Design the piece that joins a mower's cutting disc to its motor shaft; a mower has two, so 60,000 are needed yearly. Heights are measured upward from the shaft's lower end.

The shaft is 8 mm in diameter, with a flat 3.3 mm from its axis between heights 11 and 17. The disc's web lies from 1 to 3.5 mm and has a central hole of 12.2 mm and three 4.4 mm holes on a 12.5 mm radius; its screws come from below. The motor housing begins at 19 mm, and above 16 mm a fixed shield leaves a radius of 17 mm free.

It turns at 3,000 rpm with up to 1 N·m, in wet grass. Owners may take the disc off, and it must return to centre.

At 3,000 rpm the disc has to run true, so bore, pilot and seating face should share one axis. Turning with a reamed bore gives that. Aluminium 6061-T6 keeps the hub light, and anodising protects it from wet grass.

A 12 mm pilot enters the disc's hole with 0.1 mm of radial play and centres it. Above it, a flange of 34 mm diameter seats the disc and is 6 mm thick, which gives the three M4 screws enough thread. At 1 N·m they share 1 / 0.0125 = 80 N, or 27 N each.

A 20 mm boss rises from the flange to a height of 18 mm, leaving 1 mm below the motor housing. An M4 set screw enters it at 14 mm, the middle of the shaft's flat. It holds the hub both in rotation and along the shaft, and stays in place when the disc comes off.

The model, in FreeCAD:

```python
"""Disc hub. The shaft's lower end is at z = 4, so each z is 4 mm more than the brief's height."""

import math
import FreeCAD as App
import Part
from FreeCAD import Vector

DISC_SCREW_R = 12.5


def polar(r, angle):
    return r * math.cos(math.radians(angle)), r * math.sin(math.radians(angle))


def turned(points):
    """A section of (radius, z), revolved about z."""
    corners = [Vector(r, 0, z) for r, z in points]
    section = Part.Face(Part.makePolygon(corners + corners[:1]))
    return section.revolve(Vector(0, 0, 0), Vector(0, 0, 1), 360)


def circle_of(r, count, start=0.0):
    return [polar(r, start + k * 360 / count) for k in range(count)]


DISC_WEB = (5, 7.5)
HUB_STEPS = [(12, DISC_WEB[0] - 1), (34, DISC_WEB[1]), (20, 13.5), (20, 22)]  # diameter, z
HUB_SET_Z = 18

(pilot, z0), (flange, z1), (boss, z2), (_, z3) = HUB_STEPS
hub = turned([(4, z0), (pilot / 2 - 0.4, z0), (pilot / 2, z0 + 0.4), (pilot / 2, z1), (flange / 2, z1), (flange / 2, z2), (boss / 2, z2), (boss / 2, z3 - 0.5), (boss / 2 - 0.5, z3), (4, z3)])
holes = [Part.makeCylinder(4 / 2, z2 - z1, Vector(x, y, z1)) for x, y in circle_of(DISC_SCREW_R, 3)]
holes.append(Part.makeCylinder(4 / 2, boss, Vector(0, 0, HUB_SET_Z), Vector(0, -1, 0)))
for hole in holes:
    hub = hub.cut(hole)

result = hub
Part.show(result)
```
